A skin electrode, 27 by 18 by 10 mm, sits in a window of a prosthetic forearm socket, and this cover must keep it pressed toward the limb. Datum is the socket's surface over the window's middle, with z outward and x toward the wrist; the surface is a cone of about 37 mm radius there. The electrode's back stands at z 2.7, and pegs at its ends, 30 mm over all, rest on the surface. A foam pad of 16 by 14 by 3 mm, to be squeezed by a third, does the pressing. M2 screws enter the socket 24 degrees round to each side. A 1.5 mm lead leaves toward the wrist at y 4, and a gain trimmer at x -11.5 must be reachable with the arm worn. The yearly need is 80, used indoors next to clothing.

The cover has a curved underside and a hollow inside, and only 80 are wanted, so I print it solid in PETG with its top facing up. It then stands on the tips of its two ears, with the middle of the underside 5.5 mm above the bed, so it needs support under the arch and the cavity's ceiling; this comes out through the open underside, and the faces that meet socket and foam are then scraped clean.

The foam sets the height. Squeezed from 3 to 2 mm on a back at z = 2.7, it needs a ceiling at z = 4.7; the roof above is 3.1 mm thick, so it doesn't give under the foam. The cavity is 30.4 by 19.2 mm, just enough for the pegs and the case, inside 1.6 mm walls.

The underside is cut to the socket's cone, and a thin ledge, 1.8 mm high, spreads out along both long sides. It ends in two rounded ears for the M2 screws, which lie square to the surface at 24 degrees, with their heads seated in the ears.

A 3 mm wide slot at the wrist end lets the lead out, and a 3 mm hole through the roof takes a screwdriver to the trimmer. The top edges are chamfered by 1.2 mm for the sake of sleeves, and the top has three raised bars.

The part in CadQuery (millimetres):

```python
"""Electrode holder. Its origin lies on the socket's surface, over the middle of the window."""

import math
import cadquery as cq

CLEAR = {1.6: 1.8, 2: 2.4, 2.5: 2.9, 3: 3.4}
COUNTERBORE = {2: 4.3, 2.5: 5.1, 3: 6.2}
SOCKET_R = 29.7
SOCKET_TAPER = 0.043
ELECTRODE_S = 180
HOLDER = (33.6, 22.4, 7.8)
HOLDER_WALL = 1.6
HOLDER_ROOF = 3.1
HOLDER_BAR, HOLDER_BAR_PITCH, HOLDER_LEDGE, HOLDER_LEDGE_T = (4, 12, 0.8), 7, (27, 27), 1.8
HOLDER_EAR = (7, 39)
HOLDER_SCREW_AT = 24
HOLDER_SCREW_SEAT = 1.6
GAIN_X, GAIN_D = -11.5, 3  # way to the electrode's gain trimmer
LEAD_Y = 4


def screw_hole(seat, thread, depth, sunk):
    """A clearance hole from the head's seat along the screw, and the counterbore behind it."""
    way = cq.Workplane(seat).circle(CLEAR[thread] / 2).extrude(-depth)
    return way.union(cq.Workplane(seat).circle(COUNTERBORE[thread] / 2).extrude(sunk))


SOCKET_SLOPE = math.degrees(math.atan(SOCKET_TAPER))


def socket_r(s):
    return SOCKET_R + SOCKET_TAPER * s


def cone(s0, s1, outer, inner=None):
    """A solid or hollow length of the socket's cone, its faces offset by outer and inner."""
    low = [(-s, 0 if inner is None else socket_r(s) + inner) for s in (s0, s1)]
    high = [(-s, socket_r(s) + outer) for s in (s1, s0)]
    return cq.Workplane("XY").polyline(low + high).close().revolve(360, (0, 0, 0), (1, 0, 0)).val()


def on_socket(s, turn):
    """On the socket's surface: Z out of it, X toward the wrist."""
    return (
        cq.Location((0, 0, 0), (1, 0, 0), turn)
        * cq.Location((-s, 0, socket_r(s)))
        * cq.Location((0, 0, 0), (0, 1, 0), SOCKET_SLOPE)
    )


HOLDER_SEATS = [on_socket(ELECTRODE_S, side) for side in (-HOLDER_SCREW_AT, HOLDER_SCREW_AT)]

(length, width, height), local = HOLDER, on_socket(ELECTRODE_S, 0).inverse

ledge = (
    cq.Workplane("XY", origin=(0, 0, 3))
    .rect(*HOLDER_LEDGE)
    .extrude(-12)
    .edges("|Z")
    .fillet(2)
    .union(cq.Workplane("XY", origin=(0, 0, 3)).slot2D(HOLDER_EAR[1], HOLDER_EAR[0], 90).extrude(-12))
    .intersect(cq.Workplane(obj=cone(ELECTRODE_S - 30, ELECTRODE_S + 30, HOLDER_LEDGE_T, -1).moved(local)))
)

bars = (
    cq.Workplane("XY", origin=(0, 0, height))
    .rarray(HOLDER_BAR_PITCH, 1, 3, 1)
    .box(*HOLDER_BAR, centered=(True, True, False))
    .edges("|Z")
    .fillet(1)
)

cavity = (
    cq.Workplane("XY", origin=(0, 0, -4))
    .rect(length - 2 * HOLDER_WALL, width - 2 * HOLDER_WALL)
    .extrude(height - HOLDER_ROOF + 4)
)
lead = cq.Workplane("XY", origin=(0, LEAD_Y, -4)).box(length, 3, 3.6 + 4, centered=(False, True, False))
gain = cq.Workplane("XY", origin=(GAIN_X, 0, 0)).circle(GAIN_D / 2).extrude(height)

holder = (
    cq.Workplane("XY", origin=(0, 0, -3))
    .rect(length, width)
    .extrude(height + 3)
    .edges("|Z")
    .fillet(3)
    .faces(">Z")
    .edges()
    .chamfer(1.2)
    .union(bars)
    .union(ledge)
    .cut(cavity)
    .cut(lead)
    .cut(gain)
    .cut(cq.Workplane(obj=cone(ELECTRODE_S - 30, ELECTRODE_S + 30, 0).moved(local)))
)
for seat in HOLDER_SEATS:
    head = cq.Plane(local * seat * cq.Location((0, 0, HOLDER_SCREW_SEAT)))
    holder = holder.cut(screw_hole(head, 2, 3, 1))

result = holder
```
